Two facing jaws hold an electronic part by its leads while a head puts it into a circuit board. Each turns on a 3 mm pin, 10 mm out from the insertion axis, in a 7 mm slot. From the pin: a spring of 5 mm outside diameter pushes outward with 11 N, 11 mm up; a 4 mm rod pushes inward by 1.5 mm with 42 N, 8 mm up, to open the jaw. The slot's floor is 4.5 mm inward up to 7 mm above the pin, and 2 mm outward higher up; the rod's housing is 9 mm outward. Two or three leads, 0.45 to 0.7 mm thick, stand in a row at spans of 2.5 or 5 mm. They are free for gripping only from 38.4 to 42.2 mm below the pin. Bodies up to 12 mm across sit above and must pass when the jaw opens. Neighbours on the board stand close. 200 a year.

The jaw is a slim lever that reaches round the body and grips under it. It is milled soft from O1 flat stock, hardened because wire rubs its grooves at every part, then ground to 6.94 mm to run in the 7 mm slot.

The blade is only 1.5 mm thick and stands 7 mm from the axis, so a 12 mm body fits between the pair, and the shut pair is just 17 mm wide. A toe 2.4 mm high reaches in to the leads, within their 3.8 mm of free length. Five V-grooves, 1.25 mm apart and 0.2 mm deep, suit both spans and a middle lead.

Grip is 11 N x 11/41 = 3 N. The rod's 1.5 mm on the tail's crown swings the jaw 10.1°, which takes the toe to 7.0 mm from the axis, clear of the body. The tail ends the swing on the housing when shut. When open, the rod's own stroke ends it, with the tail still 0.1 mm off the slot's floor.

Close neighbours are not safe on every side. The jaws open down at the board, where the open pair is 31 mm wide and its toes pass less than 1 mm above the surface. On the two sides to which the jaws swing, a neighbour's nearest face must be at least 16 mm from the axis, which puts two 12 mm bodies 22 mm apart between axes. Inserting a closer neighbour later helps only if it stands a quarter turn round, for otherwise its own jaws open against the part already in.

No slimmer jaw cures this. The blade must stand outside the body, 6 mm from the axis, is 1.5 mm thick, and has to draw its toe back by 6 mm: even with no play the open jaw reaches 13.5 mm, only 2 mm less than now. Opening higher up would let go of the leads before they are in their holes. So the need for close neighbours is not met where two parts stand the same way round, side by side in the jaws' swing. The lead engineer has to choose: keep the 16 mm free in the board's layout, or have the closer parts put in by hand after the machine. For close parts that stand a quarter turn apart, the order of insertion must be set: the one whose jaws swing toward the other goes in first.

CAD program (CadQuery, mm):

```python
"""Jaw. About its pivot. The spring shuts it until its tail lies on the opener's face, which centres the pair; the opener's rod swings its foot from under the part."""

import math
import cadquery as cq

HOLDER = (38, 28)
JAW_SLOT = (12, 7)
JAW_T = 6.94
JAW_BORE = 3.04
JAW_PIVOT, JAW_HUB, JAW_TAIL, JAW_SPRING_Z, JAW_TIP, JAW_OPEN = (10, -132), 4, 14.5, -121, -173.1, 10.5
JAW_GAP, JAW_GRIP, JAW_BLADE, JAW_GROOVE = 0.04, 2.4, (7, 8.5), 0.2  # the blades pass a body of 13; shut, the pair is 17 x 7 up to 27 above its tips
LEAD_Y, GROOVE_ANGLE = (-2.5, -1.25, 0, 1.25, 2.5), 120  # two or three leads of 0.45 to 0.7, of 2.5 or 5 span, stand in a row along y, each in a V-groove of its own
OPENER_Z = -124
JAW_SPRING = (5, 0.7, 10.5)
JAW_SPRING_X = 5.5


def lead_grooves(face, way, depth, z):
    """The V-grooves in a gripping face at x = face, sunk toward way."""
    half = depth * math.tan(math.radians(GROOVE_ANGLE / 2))
    grooves = cq.Workplane("XY", origin=(0, 0, z[0]))
    for y in LEAD_Y:
        grooves = grooves.moveTo(face, y - half).lineTo(face + way * depth, y).lineTo(face, y + half).close()
    return grooves.extrude(z[1] - z[0])


face, tip, half, swing = JAW_GAP / 2 - JAW_PIVOT[0], JAW_TIP - JAW_PIVOT[1], JAW_T / 2, math.radians(JAW_OPEN)
inner, outer = (x - JAW_PIVOT[0] for x in JAW_BLADE)
back, front = HOLDER[0] / 2 - JAW_PIVOT[0], (JAW_SLOT[0] - JAW_PIVOT[0] + JAW_TAIL * math.sin(swing)) / math.cos(swing)

foot = [(inner, -6), (inner, tip + JAW_GRIP), (face, tip + JAW_GRIP), (face, tip), (inner, tip), (outer, tip + 1.5), (outer, -14)]
tail = [(JAW_HUB, -2), (back - 2, 5), (back - 2, JAW_TAIL - 4), (back, JAW_TAIL - 2), (back, JAW_TAIL), (front, JAW_TAIL), (front, JAW_HUB)]
jaw = (
    cq.Workplane("XZ")
    .polyline([*foot, *tail, (-JAW_HUB, JAW_HUB), (-JAW_HUB, -2)])
    .close()
    .extrude(half, both=True)
)
for x, z, radius in [(inner, tip + JAW_GRIP, 1), (outer, -14, 6), (front, JAW_HUB, 2), (-JAW_HUB, JAW_HUB, 3)]:
    jaw = jaw.edges("|Y").edges(cq.selectors.NearestToPointSelector((x, 0, z))).fillet(radius)

# the rod pushes on this crown
crown = cq.Workplane("XZ").center(back - 3, OPENER_Z - JAW_PIVOT[1]).circle(4 / 2).extrude(half, both=True)
pivot_bore = cq.Workplane("XZ").circle(JAW_BORE / 2).extrude(half, both=True)
spring_seat = (
    cq.Workplane("YZ", origin=(JAW_SPRING_X + JAW_SPRING[2] - JAW_PIVOT[0], 0, JAW_SPRING_Z - JAW_PIVOT[1]))
    .circle((JAW_SPRING[0] + 0.5) / 2)
    .extrude(-2)
)

result = (
    jaw.union(crown)
    .cut(pivot_bore)
    .cut(spring_seat)
    .cut(lead_grooves(face, 1, JAW_GROOVE, (tip, tip + JAW_GRIP)))
)
```
